A tiny wiper clears the window in front of a zoom camera. We need the piece between its gear motor and its spring arm. Measure from the motor shaft's axis and the housing's front face.

The shaft is 3 mm with a flat 1 mm from the axis, and ends 7 in front of the face. The motor's nose is flush with the face, so your part must turn clear of it. The arm is a steel leaf 6 mm wide that lies flat at 7, with two M2 × 4 screws at 6.5 and 11.5 from the axis. It presses a blade on the glass with 1 N, about 68 mm out. The motor gives 0.15 N m at most and swings 70 degrees. Arm and hub come off together when the blade wears. Rain and dust, 100 a year.

At this size a small block milled from 6061-T6 flat bar is the simplest, and it stands the weather bare.

It is a rounded bar, 11 wide and 22 long, from 0.8 to 7 in front of the housing. The 0.8 keeps it off the motor's nose, and the front ends level with the shaft and gives the leaf a flat seat.

An M3 set screw comes in from the side, 4 in front of the face, and bears on the shaft's flat. One screw then frees hub and arm together.

The M2 threads are 4 deep with a further 0.8 for the drill, and stay blind in the 6.2 mm thickness. The leaf's press pulls little on them: it levers about the inner screw, and 1 N × 61.5 mm over their 5 mm spacing is about 12 N on the outer one. The inner one still has 4 mm of metal to the shaft's bore.

CAD program (build123d, mm):

```python
"""Wiper hub."""

import functools
from build123d import *

PITCH = {2: 0.4, 3: 0.5, 4: 0.7, 5: 0.8, 6: 1.0, 8: 1.25}  # ISO coarse threads
WIPER_HUB_R, WIPER_HUB_L, WIPER_Z, WIPER_BORE = 5.5, 11, (0.8, 7), 3  # underside and face of the hub
WIPER_SCREWS, WIPER_SCREW_THREAD = [(0, 6.5), (0, 11.5)], 4
DOWN = (Align.CENTER, Align.CENTER, Align.MAX)


def at(point, way=(0, 0, 1)):
    """A place whose z points along way: a screw's head, or the mouth of a hole."""
    return Plane(origin=point, z_dir=way).location


def on(points, z, way=1):
    return [at((x, y, z), (0, 0, way)) for x, y in points]


@functools.cache
def tapped(d, depth):
    """A blind tapped hole, with the run-out of its tap drill."""
    with BuildPart() as hole:
        Cylinder(d / 2, depth, align=DOWN)
        Cylinder((d - PITCH[d]) / 2, depth + 2 * PITCH[d], align=DOWN)
    return hole.part


WIPER_SET = at((WIPER_HUB_R, 0, 4), (1, 0, 0))  # the set screw bears on the shaft's flat

under, face = WIPER_Z
with BuildPart() as hub:
    with BuildSketch(Plane.XY.offset(under)):
        SlotCenterPoint((0, WIPER_HUB_L / 2), (0, 0), 2 * WIPER_HUB_R)
    extrude(amount=face - under)
    with Locations((0, 0, face)):
        Hole(WIPER_BORE / 2)
    with Locations(*on(WIPER_SCREWS, face)):
        add(tapped(2, WIPER_SCREW_THREAD), mode=Mode.SUBTRACT)
    with Locations(WIPER_SET):
        Hole(1.5, WIPER_HUB_R)

result = hub.part
```
